Inner half of a toy robot's left foot, which rolls on wheel and roller; the toe should catch a forward tip.

- Datum: floor under the knee axis, joint plane; u back, v up, w outward, mm.
- Wheel 24 x 16 at (−19.8, 12): hub to w = −8.15, turning 2.5 axle to −14.55.
- Roller 13 at (33.5, 6.5): hub to −6.15, 2 mm pin to −10.
- Motor at (10.2, 17.6): rear boss 10 wide, to −18.5; 2 mm shaft inside.
- Ankle (16, 38): shin bore 7.75, face −17.1; outer half's post 4.6, ending at −3. The shin leans 5° forward and 10° back.
- Shin's instep, w −10 to 4: dips into the foot's top at u −16.3 to −11.8, down to v = 33.
- Shin's sprung nose, w −3 to −10: 90° V, point 22.7 from the ankle before a 0.4 rounding, 28° below forward; hold to 0.3 N m.
- Outer half's bosses 4.6: (−34.6, 14) to −9, (35, 21.5) to 0.
- Tapping screws 2.3 x 8, heads 4.4.
- Dome 15 at (−26.3, 33.2), leaning 14°; tab 5 x 1.4 to −9.3.
- Other foot: beyond −34.
- Load 5 N; 100,000 yearly.

This half is the lid of the drive, so it must support whatever the outer half leaves free, and go on in one movement. I mould it in ABS with 1.8 mm walls and 0.9 mm radii along the inside of sole and top. Some places would miss that wall, sink and slow the moulding if I left them solid, so I core them:

- Ankle lug: with a dish only 1.3 mm deep it would be 4.3 mm thick, and 5.6 at its rim. The dish is 15 mm wide and 3.8 deep, through lug and web, which leaves 1.8 mm. The rim, 2.4 mm, and the web's corners beside it, 3.2 mm, stay thicker, as they carry the dish, and may sink a little.
- Bosses of axle and roller: behind the two blind holes they would be up to 5.8 mm thick. Both holes run on to 1.8 mm from the outside, the axle's 2 mm wide, as 1.5 would leave 2.1 mm round it, and the roller's 1.5 mm wide.
- Roller's boss: from its hole down through the sole it would be 3.4 mm thick. The hole opens downward along its whole length, 1.5 mm wide, to v = 3.8. The roller pushes its pin up, and the 2 mm pin cannot drop through.
- Dome's seat: behind a slot no longer than the tab it would be 4.5 mm thick. The slot runs on to 1.8 mm from the outside.
- Heel pad: it would make the side 3.3 mm thick. The side is hollowed behind it, from 1.8 mm within the pad's edge, to 1.8 mm from the outside.

A blind hole, 2.7 mm where it steps down to its core, carries the axle over 6 mm: 5/(2.5 × 6.1) = 0.33 MPa, low enough for greased ABS without a bush. The roller's pin has its own blind hole. A ring stands 0.2 mm behind the motor's boss and keeps the motor in, clear of the shaft.

At the ankle, a 7.2 mm tube forms the pivot in the shin and takes the outer half's post. A rib curved about the ankle at 23.6 mm has a 0.9 mm notch for the sprung nose. The dome's tab gets a slot.

The sole is 2 mm above the floor: wheel and roller carry, and the toe touches only when the robot tips. Three screws enter from this side.

The model, in CadQuery:

```python
"""Left foot inner."""

import math
import cadquery as cq

WALL = 1.8
DRAFT = 1
PIN_DRAFT = 0.6
SHUT_DRAFT = 3  # on the edges of windows, along which core and cavity shut on each other
CORNER_R = WALL / 2  # in the inside corners between walls
LEAD = 0.4
LINE_W, LINE_DEPTH = 0.7, 0.4  # engraved panel lines
FAR = 60  # past any moulding
CLEAR_D = 2.6
HEAD_BORE_D = 4.9
BOSS_D, TUBE_D, SEAT_T, SPIGOT_H = 4.6, 7.2, 1.4, 0.8
LEG_X, FOOT_X = 31, 34
ANKLE = (16, 38)  # behind the knee, above the floor
ANKLE_FORWARD, ANKLE_BACK = 5, 10
INSTEP_HALF = 7
ANKLE_R, ANKLE_HALF, LUG_HALF, ANKLE_DISH_D = 10, 17.2, 22.8, 15
DETENT_ANGLE = 28
DETENT_TRACK_R = 23.6
DETENT_NOTCH = 0.9
FOOT_ROWS = [(0.5, -39.5, 41.5, 22.5, 20.3, 20.3), (6, -42, 44, 25, 22, 22.3), (20.4, -39.6, 42.9, 23.7, 21.9, 22.2), (21.6, -38.3, 42.1, 22.4, 21.4, 21.6),
             (30.5, -35.3, 39, 20.3, 20.3, 20), (37, -29, 33, 17.2, 18, 17)]
SOLE_Z = 2  # so low that the toe catches the robot when it leans forward
FOOT_SIDE = [(-50, SOLE_Z), (50, SOLE_Z), (50, 27), (32, 30, 6), (8, 30, 2), (4, 35.3, 3), (-18, 35.3, 20), (-50, 27.3)]
FOOT_TOPS = (-27, 2, 7)  # inside, where the instep starts and ends and the top of the heel starts
TOE_CREASE = [(-44, 16.3), (-38.5, 17.1, 6), (-33.5, 19.5), (-44, 19.5)]  # low enough to leave a sound lip under the ledge
FOOT_LINE = [(-27, 19.6), (-16, 19), (-8, 15), (-4, 8.5)]
HEEL_PAD, HEEL_PAD_RISE = [(9, 8.5, 2), (30, 8.5, 2.5), (29.5, 23.5, 2.5), (14, 23.5, 3)], 1.3
DOME_AT = (-26.3, 33.2)
DOME_LEAN = 14
DOME_D = 15
TOE_SCREW, HEEL_SCREW = (-34.6, 14), (35, 21.5)
WHEEL_U = -19.8
TYRE_D = 24
TYRE_HALF = 8
ROLLER_U, ROLLER_D, ROLLER_HALF = 33.5, 13, 6
MODULE = 0.5
PINION_Z = 10
GEAR_Z = 40
WHEEL_GEAR_Z = 20
TRAIN_RISE = 48  # degrees, from the wheel up to the second gear
PLATE_W = (8.5, 10.1)
GEAR_W = 10.35
WHEEL_GEAR_FACE = 3.1
AXLE_D = 2.5
AXLE_L = 28
AXLE_CORE_D, ROLLER_SLOT = 2, 1.5  # the cores behind the blind holes; the roller's slot is narrower than its pin
ROLLER_PIN_D = 2
ROLLER_PIN_L = 20
MOTOR = (20, 15, 25)  # size 130: diameter, across the flats, length
WHEEL = (WHEEL_U, TYRE_D / 2)
ROLLER = (ROLLER_U, ROLLER_D / 2)
LAST_SPAN, SPAN = MODULE * (PINION_Z + WHEEL_GEAR_Z) / 2, MODULE * (PINION_Z + GEAR_Z) / 2
SECOND_GEAR = (WHEEL_U + LAST_SPAN * math.cos(math.radians(TRAIN_RISE)), WHEEL[1] + LAST_SPAN * math.sin(math.radians(TRAIN_RISE)))
MOTOR_AT = (SECOND_GEAR[0] + 2 * SPAN, SECOND_GEAR[1])


def tan(degrees):
    return math.tan(math.radians(degrees))


def polar(r, degrees, centre=(0, 0)):
    return (centre[0] + r * math.cos(math.radians(degrees)), centre[1] + r * math.sin(math.radians(degrees)))


def rect(u0, u1, v0, v1, r=0):
    return [(u0, v0, r), (u1, v0, r), (u1, v1, r), (u0, v1, r)]


def outline(corners, w=0, inset=0):
    """A closed outline through corners (u, v) or (u, v, radius) at height w, drawn in by inset."""
    points = [cq.Vector(c[0], c[1], w) for c in corners]
    turn = math.copysign(1, sum(a.cross(b).z for a, b in zip(points, points[1:] + points[:1])))
    ends = []
    for k, corner in enumerate(corners):
        a, b = (points[k] - points[k - 1]).normalized(), (points[(k + 1) % len(points)] - points[k]).normalized()
        p = points[k] + cq.Vector(-a.y - b.y, a.x + b.x, 0) * (turn * inset / (1 + a.dot(b)))
        if len(corner) > 2 and corner[2]:
            r, half = max(corner[2] - inset * math.copysign(1, turn * a.cross(b).z), 0.2), math.acos(a.dot(b)) / 2
            ends.append((p - a * (r * math.tan(half)), p + (b - a).normalized() * (r * (1 / math.cos(half) - 1)), p + b * (r * math.tan(half))))
        else:
            ends.append((p,))
    edges = []
    for here, there in zip(ends, ends[1:] + ends[:1]):
        if len(here) == 3:
            edges.append(cq.Edge.makeThreePointArc(*here))
        edges.append(cq.Edge.makeLine(here[-1], there[0]))
    return cq.Wire.assembleEdges(edges)


def stack(corners, *levels):
    """The outline lofted through levels (w, inset)."""
    return cq.Solid.makeLoft([outline(corners, w, inset) for w, inset in levels], True)


def prism(corners, w0, w1, inset=0, draft=DRAFT):
    """The outline at w0, narrowing toward w1 by the draft; a negative draft widens it."""
    return stack(corners, (w0, inset), (w1, inset + abs(w1 - w0) * tan(draft)))


def slab(corners, half, inset=0, draft=DRAFT):
    """The outline on the parting plane, drafted to both sides."""
    lean = inset + half * tan(draft)
    return stack(corners, (-half, lean), (0, inset), (half, lean))


def rim_window(corners, half, inset=0):
    """A window in the rims of two halves. Its edges lean enough for the steel that forms it to shut on the cavity."""
    return slab(corners, half, inset, SHUT_DRAFT)


def turned(profile, u=0, v=0):
    """A profile (radius, w) revolved about the pull, standing at u, v."""
    return cq.Workplane("XZ", origin=(u, v, 0)).polyline(profile).close().revolve(360, (0, 0), (0, 1)).val()


def peg(at, d, w0, w1, draft=PIN_DRAFT):
    """Diameter d at w0, narrowing toward w1 by the draft; a negative draft widens it."""
    return turned([(0, w0), (d / 2, w0), (d / 2 - abs(w1 - w0) * tan(draft), w1), (0, w1)], *at)


def lead_in(at, d, w, way, size=LEAD):
    """The chamfer of a hole of diameter d that opens at w and runs toward way."""
    return turned([(0, w - way * 0.05), (d / 2 + size + 0.05, w - way * 0.05), (d / 2 - 0.2, w + way * (size + 0.2)), (0, w + way * (size + 0.2))], *at)


def stroke(points, w0, w1, width=LINE_W):
    """A thin upright band along a smooth line."""
    path = cq.Edge.makeSpline([cq.Vector(u, v, w0) for u, v in points])
    spots = [k / (2 * len(points)) for k in range(2 * len(points) + 1)]
    left, right = ([path.positionAt(t) + path.tangentAt(t).cross(cq.Vector(0, 0, way * width / 2)) for t in spots] for way in (1, -1))
    rim = cq.Wire.assembleEdges([cq.Edge.makeSpline(left), cq.Edge.makeLine(left[-1], right[-1]),
                                 cq.Edge.makeSpline(right[::-1]), cq.Edge.makeLine(right[0], left[0])])
    return cq.Solid.extrudeLinear(cq.Face.makeFromWires(rim), cq.Vector(0, 0, w1 - w0))


def common(a, b):
    shape = a.intersect(b).clean()
    solids = shape.Solids()
    return solids[0] if len(solids) == 1 else shape


def tube(at, meet):
    return peg(at, TUBE_D, meet + SPIGOT_H, meet - 40, -PIN_DRAFT)


def head_bore(at, meet, hole_d=CLEAR_D):
    """The socket for the boss, the screw's hole and the bore for its head."""
    socket, hole, head = (BOSS_D + 0.15) / 2, hole_d / 2, HEAD_BORE_D / 2
    return turned([(0, meet + SPIGOT_H + 0.1), (socket + 0.1, meet + SPIGOT_H + 0.1), (socket, meet), (hole, meet), (hole, meet - SEAT_T), (head, meet - SEAT_T),
                   (head + 40 * tan(PIN_DRAFT), meet - 40), (0, meet - 40)], *at)


def foot_skin(wall=0):
    wires = []
    for z, toe, heel, *halves in FOOT_ROWS:
        z, toe, heel = z - wall * 0.4, toe + wall * 1.1, heel - wall * 1.1
        front, waist, rear = (h - wall * 1.05 for h in halves)
        edges = []
        for side in (1, -1):
            points = [(toe, z, 0), (-17, z, side * front), (10, z, side * waist), (26, z, side * rear), (heel, z, 0)]
            ways = [(1.6, 0, 2.3 * side * front), (-1.9 * (toe + 17), 0, 0), (18, 0, 0), (1.9 * (heel - 26), 0, 0), (1.6, 0, -2.5 * side * rear)]
            edges.append(cq.Edge.makeSpline([cq.Vector(p) for p in points], tangents=[cq.Vector(t) for t in ways],
                                            parameters=[0.0, 1.0, 2.0, 3.0, 4.0], scale=False))
        wires.append(cq.Wire.assembleEdges(edges))
    return cq.Solid.makeLoft(wires, True)


FOOT_W = FOOT_X - LEG_X  # the foot's parting plane, seen from the shin's
ANKLE_MEET = -FOOT_W  # in the foot's frame


def under_ankle(r, degrees, along=0):
    """The place at radius r from the ankle, so many degrees under the way forward, and further down the tangent by along."""
    return polar(along, 270 + degrees, polar(r, 180 + degrees, ANKLE))


def detent_vee(r):
    """The two flanks that nose and notch share, from radius r to their point and back."""
    point = DETENT_TRACK_R - DETENT_NOTCH
    return [under_ankle(r, DETENT_ANGLE, point - r), under_ankle(point, DETENT_ANGLE), under_ankle(r, DETENT_ANGLE, r - point)]


TOE_MEET = -TYRE_HALF - 1
FOOT_POSTS = [(TOE_SCREW, TOE_MEET), (HEEL_SCREW, 0)]

inner_skin = foot_skin(WALL)
dome_place = cq.Location(cq.Vector(*DOME_AT, 0), cq.Vector(0, 0, 1), DOME_LEAN)


def foot_room():
    """The inside of the foot, rounded where the sides meet the sole, the instep and the top of the heel."""
    room = common(inner_skin, slab(FOOT_SIDE, 30, WALL, PIN_DRAFT))
    room = room.fillet(CORNER_R, [edge for edge in room.Edges() if edge.positionAt(0.5).y < SOLE_Z + WALL + 0.5 and abs(edge.positionAt(0.5).z) > WALL])
    toe, instep, step, heel = (common(room, prism(rect(u0, u1, 0, FAR), -FAR, FAR, 0, 0)) for u0, u1 in zip((-FAR, *FOOT_TOPS), (*FOOT_TOPS, FAR)))

    def rounded(span):
        top = [face.Edges() for face in span.Faces() if face.normalAt().y > 0.8]
        rims = [edge for edge in span.Edges() if edge.geomType() == "BSPLINE" and sum(any(edge.isSame(other) for other in edges) for edges in top) == 1]
        return span.fillet(CORNER_R, [edge for edge in rims if edge.BoundingBox().xlen > 0.1])

    return toe.fuse(rounded(instep), step, rounded(heel))


def foot_notches():
    """Open below for wheel and roller, and above for shin, instep, detent and dome, whose slot runs on to the wall."""
    r = DOME_D / 2 + 0.1
    dome = cq.Workplane("XY").polyline([(0, -6), (-r, -6), (-r, 3), (-0.8, 4), (0, 4)]).close().revolve(360, (0, 0), (0, 1)).val()
    dome_slot = slab(rect(-2.65, 2.65, -3.15, -1.45), 25, 0, PIN_DRAFT)
    return [rim_window(rect(WHEEL_U - 10, WHEEL_U + 10, 0, 9), TYRE_HALF + 0.45), rim_window(rect(ROLLER_U - 6.7, ROLLER_U + 6.7, 0, 5.2), ROLLER_HALF + 0.4),
            rim_window(rect(ANKLE[0] - ANKLE_R - 1.1, ANKLE[0] + ANKLE_R + 1.1, 26.9, 51), ANKLE_HALF), rim_window(rect(-17.3, -6.9, 30.6, 40), INSTEP_HALF + FOOT_W + 0.3),
            dome.moved(dome_place), common(inner_skin, dome_slot.moved(dome_place))]


def ankle_lug():
    w0, w1 = -ANKLE_HALF, -LUG_HALF
    r = ANKLE_R
    lug = turned([(0, w0), (r, w0), (r - 0.1, w1 + 2.6), (r - 1.6, w1), (0, w1)], *ANKLE)
    web = prism([(ANKLE[0] - r + 0.5, 25), (ANKLE[0] + r - 0.5, 25), (ANKLE[0] + 7, 35), (ANKLE[0] - 7, 35)], w0, -20.4)
    return [lug, web]


def foot_blank(fittings):
    """The half of the hollow foot below the parting plane, with its bosses and ribs left standing in the room."""
    dome_seat = prism(rect(-4.2, 4.2, -4.5, 0), 0, -25, 0, -PIN_DRAFT).moved(dome_place)
    roller_boss = prism(rect(ROLLER_U - 2.1, ROLLER_U + 2.1, SOLE_Z - 2, ROLLER[1] + 2.2, 2), -ROLLER_HALF - 0.4, -25, 0, -PIN_DRAFT)
    pad = common(foot_skin(-HEEL_PAD_RISE), stack(HEEL_PAD, (-18, -1.5), (-25, 1.5)))
    hollow = common(foot_skin(WALL - HEEL_PAD_RISE), prism(HEEL_PAD, -18, -25, WALL))  # keeps the side to one wall behind the pad
    form = common(foot_skin(), slab(FOOT_SIDE, 30, 0, PIN_DRAFT)).fuse(*ankle_lug()).fuse(pad)
    beyond = cq.Solid.makeBox(800, 800, 2 * FAR, cq.Vector(-400, -400, 0))
    void = foot_room().fuse(hollow).fuse(beyond)
    blank = form.cut(void.cut(dome_seat, roller_boss, *fittings))
    blank = blank.cut(*foot_notches(), peg(ROLLER, ROLLER_PIN_D + 0.1, -ROLLER_PIN_L / 2 - 0.2, 0, -PIN_DRAFT))
    blank = blank.cut(lead_in(ROLLER, ROLLER_PIN_D + 0.2, -ROLLER_HALF - 0.4, -1, 0.3))
    blank = blank.cut(slab(TOE_CREASE, 22, 0, -PIN_DRAFT).cut(foot_skin(0.6)))
    return blank.cut(stroke(FOOT_LINE, -12, -30).cut(foot_skin(LINE_DEPTH)))


AXLE_END = GEAR_W + WHEEL_GEAR_FACE


def detent_track():
    """The rib that the detent's nose rides on through the ankle's range, with the notch for the level foot."""
    first, last = DETENT_ANGLE - ANKLE_BACK - 9, DETENT_ANGLE + ANKLE_FORWARD + 3
    above, below = ([under_ankle(DETENT_TRACK_R, angle) for angle in angles] for angles in (range(first, DETENT_ANGLE - 4, 4), (last - 3, last)))
    back = [under_ankle(DETENT_TRACK_R - 2.2, angle) for angle in (last, DETENT_ANGLE, DETENT_ANGLE - ANKLE_BACK, first)]
    return prism([*above, *detent_vee(DETENT_TRACK_R), *below, *back], -FOOT_W, -25, 0, -PIN_DRAFT)


end = PLATE_W[0] - MOTOR[2] - 2.2
motor_pad = turned([(2.2, end), (3.8, end), (3.9, -25), (2.1, -25)], *MOTOR_AT)  # a ring, clear of the shaft's rear end
wheel_boss = peg(WHEEL, AXLE_D + 3, -TYRE_HALF - 0.45, -25, -PIN_DRAFT)
blank = foot_blank([*[tube(*post) for post in FOOT_POSTS], wheel_boss, motor_pad, detent_track()])

foot = cq.Workplane(obj=blank).union(peg(ANKLE, TUBE_D, ANKLE_MEET + SPIGOT_H, -ANKLE_HALF - 1, -PIN_DRAFT))
for post in (*FOOT_POSTS, (ANKLE, ANKLE_MEET)):
    foot = foot.cut(head_bore(*post))
foot = (
    foot
    .cut(peg(WHEEL, AXLE_D + 0.2, AXLE_END - AXLE_L - 0.4, -5, -PIN_DRAFT))
    .cut(lead_in(WHEEL, AXLE_D + 0.3, -TYRE_HALF - 0.45, -1))
)
# Behind the blind holes the bosses are cored up to the wall; the roller's core also opens its hole downward, to the sole
axle_core = peg(WHEEL, AXLE_CORE_D, -25, AXLE_END - AXLE_L, -PIN_DRAFT)
roller_core = prism(rect(ROLLER_U - ROLLER_SLOT / 2, ROLLER_U + ROLLER_SLOT / 2, SOLE_Z + WALL, ROLLER[1] + 0.6), -ROLLER_HALF, -25, 0, PIN_DRAFT)
foot = foot.cut(common(inner_skin, axle_core)).cut(common(inner_skin, roller_core))
foot = foot.cut(peg(ANKLE, ANKLE_DISH_D, -ANKLE_HALF - WALL, -25, -DRAFT))  # the dish, through lug and web

result = foot
```
